- Carries pure acid or ammonia from a dispenser's valve through its arm to the tip, where it runs into a vessel.
- Datum: the centre of the valve socket's floor. The socket is 2.8 mm wide and 8 mm deep, and opens forward.
- The tip points straight down, 73.5 mm forward and 29 mm below.
- A nozzle grips the tube on that upright line. Its 2.8 mm bore runs from 8 to 15.5 mm below the datum, with a 2.7 mm ring in it.
- From 40 mm forward the arm's channel lies between 4 and 11 mm above the datum and is at least 6.4 mm wide. It then turns down round a point 57.5 mm forward and 8 mm below, between radii of 12 and 19 mm.
- A cap closes the tip with a cone made for a 2 mm bore.
- Pressure: 2 bar. No drop should cling to the tip.
- 15 to 40 °C, no metal or rubber. 3,000 a year.

One unbroken tube from valve to tip has no joint to leak or trap acid. FEP resists these liquids, is sold as extruded tube and can be bent hot.

I take 3 mm outside and 2 mm bore. The outside is squeezed by 0.2 mm in the socket and 0.3 mm at the nozzle's ring. At 2 bar the 0.5 mm wall sees 0.2 x 1 / 0.5 = 0.4 MPa.

All bends have a 16 mm radius, more than five diameters, so the thin wall stays round. The tube must be straight from 8 mm below the datum, where the nozzle grips. A 16 mm bend above that point puts the level run 8 mm above the datum. Two 30° bends after the socket lift the tube to that height, in the middle of the channel.

Both ends have a 0.3 mm outside bevel. At the tip it leaves a rim only 0.2 mm wide, which keeps the last drop small but doesn't shed it. Round the 2 mm mouth, water's surface tension of 0.072 N/m can hold 3.14 x 2 x 0.072 = 0.45 mN, a drop of up to 46 mg. So the tube alone doesn't meet the need for a clean tip: the user must touch it to the vessel's wall after each dose, and the dispenser's instructions must say so. At the other end it eases the tube into its socket.

The part in CadQuery (millimetres):

```python
"""Discharge tube. The origin is the centre of the socket's floor; forward is -X and up is +Y."""

from math import cos, radians, sin
import cadquery as cq

BOTTLE_H = 225
OUTLET_H = 37
OUTLET_Z = BOTTLE_H + OUTLET_H
THIN_TUBE = (3, 2)
ARM_Z = 243
TIP_X = -135
BEND_R = 16
BEND_H = 11
BEND_X = TIP_X + BEND_R
PLUG_X = -54.5
BARREL_FRONT = -15
TUBE_SOCKET = 8
JOG = 30
TIP_Z = 233
TIP_BEVEL = 0.3


def tube_runs():
    """The four straight lengths of the discharge tube, between a jog up and the bend down."""
    slant = (ARM_Z + BEND_H + BEND_R - OUTLET_Z - 2 * BEND_R * (1 - cos(radians(JOG)))) / sin(radians(JOG))
    level = PLUG_X + BARREL_FRONT - 1 - 2 * BEND_R * sin(radians(JOG)) - slant * cos(radians(JOG)) - BEND_X
    return TUBE_SOCKET + 1, slant, level, ARM_Z + BEND_H - TIP_Z


first, slant, level, drop = tube_runs()
jog_arc = (-BEND_R * sin(radians(JOG)), BEND_R * (1 - cos(radians(JOG))))
path = (
    cq.Workplane("XY")
    .hLine(-first)
    .tangentArcPoint(jog_arc)
    .line(-slant * cos(radians(JOG)), slant * sin(radians(JOG)))
    .tangentArcPoint(jog_arc)
    .hLine(-level)
    .tangentArcPoint((-BEND_R, -BEND_R))
    .vLine(-drop)
)

piece = cq.Workplane("YZ").circle(THIN_TUBE[0] / 2).circle(THIN_TUBE[1] / 2).sweep(path)
rims = [edge for end in piece.faces("%PLANE").vals() for edge in end.outerWire().Edges()]
piece = piece.newObject(rims).chamfer(TIP_BEVEL)  # a thin rim keeps the last drop small

result = piece
```
